Job: hold the ends of the hinge pins in a grapple's 15 mm side plates, and keep each pin from turning or sliding out.

Datum: the plate's inner face.

- Pin: 39.8 mm, hardened, with a cross hole for an M10 bolt 35 mm outward from the datum.
- Load: up to 37 kN across the pin at each end. Friction in the bushes twists a pin with up to 0.22 kN·m, and one end may have to hold all of it.
- Inside, the hinged piece turns 4 mm from the plate at some pins. At others it turns 5 mm away, with a 2 mm shim between. It is 75 mm across and must not rub on the plate.
- Outside, the nearest plate stands 66 mm from the datum; the pin's end and a grease nipple take 14 mm of that.
- Pins come out for service.
- Each grapple has six such places: 1,200 a year.

One shape has to serve all six places. It is turned from S355 and welded into the plate, and its bore is finished together with its partner's after welding.

The outside is 60 mm and the bore 40, so the wall is 10 mm. With 49.5 mm of length the pin presses with 37,000 / (40 × 49.5) = 19 MPa.

Inside the plate a rim of 75 mm stands 2.5 mm proud as the rubbing face. That leaves 1.5 mm of play at the 4 mm gaps, and 0.5 beside the shim at the others.

Outside, it ends 47 mm from the datum, which leaves room for the pin's end and the nipple.

A 10.5 mm hole crosses it at 35 mm. The twist puts 220 / 0.04 = 5.5 kN on the bolt at each side, or 55 MPa on the 10 mm wall. Removing that one bolt frees the pin.

The model, in CadQuery:

```python
"""Collar."""

import cadquery as cq

SIDE_T = 15
LEAD_IN = 1
PIN_BORE = 40
EYE_D, COLLAR_D = 75, 60
THRUST_T = 2.5
COLLAR_OUT = 32
CROSS_BOLT_IN = 12
CROSS_HOLE = 10.5

top = SIDE_T + COLLAR_OUT

thrust = (
    cq.Workplane("XY", origin=(0, 0, -THRUST_T))
    .circle(EYE_D / 2)
    .extrude(THRUST_T)
    .faces("<Z")
    .edges()
    .chamfer(0.5)
)

collar = cq.Workplane("XY").circle(COLLAR_D / 2).extrude(top).faces(">Z").edges().chamfer(2)

cross_hole = (
    cq.Workplane("YZ", origin=(0, 0, top - CROSS_BOLT_IN))
    .circle(CROSS_HOLE / 2)
    .extrude(COLLAR_D, both=True)
)

result = (
    thrust.union(collar)
    .faces(">Z")
    .workplane(origin=(0, 0, top))
    .hole(PIN_BORE)
    .edges(cq.selectors.RadiusNthSelector(0))
    .chamfer(LEAD_IN)
    .cut(cross_hole)
)
```
